A small job: hold the outer ring of the motor's rear bearing so that gear thrust, up to 246 N in either direction, can't shift it. Datum is the ring's front face. The ring is 32 mm across, and its shoulder reaches in to 26.6 mm. It stands 0.2 mm proud of an aluminium boss, 48 mm across, which has four M3 threads on a 40 mm circle at 45°. The bearing's inner ring, 20.4 mm across, turns at up to 4,390 rpm and must stay free. In front, the winding's insulator begins 9.8 mm away, and that room includes any screw heads. The place is dry but reaches about 100 °C. 600 a year.

A flat ring does it, 48 mm outside to match the boss and 27 mm inside. It covers 2.5 mm of the bearing's outer ring all round and passes the inner one with 3.3 mm to spare.

Because the bearing stands 0.2 mm proud, the plate touches the ring first and the screws' whole pull goes into it. At 0.6 N m an M3 screw pulls about 0.6/(0.2 × 0.003) = 1 kN, so four give some 4 kN against 246 N of thrust.

The ring is 3 mm thick. With 3 mm cap heads on top it takes 6 of the 9.8 mm in front, so it needs no counterbores.

Free-cutting steel is turned and parted from bar, drilled with four 3.4 mm holes and blackened. The faced side goes against the bearing, as that is the side sure to be flat.

CAD program (build123d, mm):

```python
"""Bearing retainer. Its z runs toward the rear: the screw heads sit on z = 0, and z = 3 lies on the front face of the bearing's outer ring."""

import math
from build123d import *

CLEARANCE = {2.5: 2.9, 3: 3.4, 4: 4.5, 5: 5.5, 8: 9}
BOSS_D = 48
BOSS_BORE = 27
RETAINER = (BOSS_BORE, BOSS_D, 3)
RETAINER_PCD = 40
RETAINER_SCREW = (3, 10)


def polar(radius, angle):
    return radius * math.cos(math.radians(angle)), radius * math.sin(math.radians(angle))


def bolt_circle(pcd, count=4, start=45):
    return [polar(pcd / 2, start + 360 * k / count) for k in range(count)]


RETAINER_HOLES = bolt_circle(RETAINER_PCD)


def facing_rear(z):
    return Plane.XY.offset(z)


def half_section(profile):
    """The half section of a turned piece, with its edges broken."""
    with BuildSketch(Plane.XZ) as section:
        Polygon(*[(d / 2, z) for d, z, *_ in profile], align=None)
        for d, z, (kind, size) in (corner for corner in profile if len(corner) == 3):
            vertex = section.vertices().sort_by_distance((d / 2, z, 0))[0]
            (chamfer if kind == "chamfer" else fillet)(vertex, size)
    return section.sketch


def ring_section(inside, outside, width, start=0, *edge):
    return half_section([(inside, start, *edge), (outside, start, *edge), (outside, start + width, *edge), (inside, start + width, *edge)])


def plain_holes(face, points, diameter, depth):
    with Locations(face), Locations(*points):
        Cylinder(diameter / 2, depth, align=(Align.CENTER, Align.CENTER, Align.MAX), mode=Mode.SUBTRACT)


with BuildPart() as retainer:
    revolve(ring_section(*RETAINER))
    plain_holes(facing_rear(RETAINER[2]), RETAINER_HOLES, CLEARANCE[RETAINER_SCREW[0]], RETAINER[2])

result = retainer.part
```
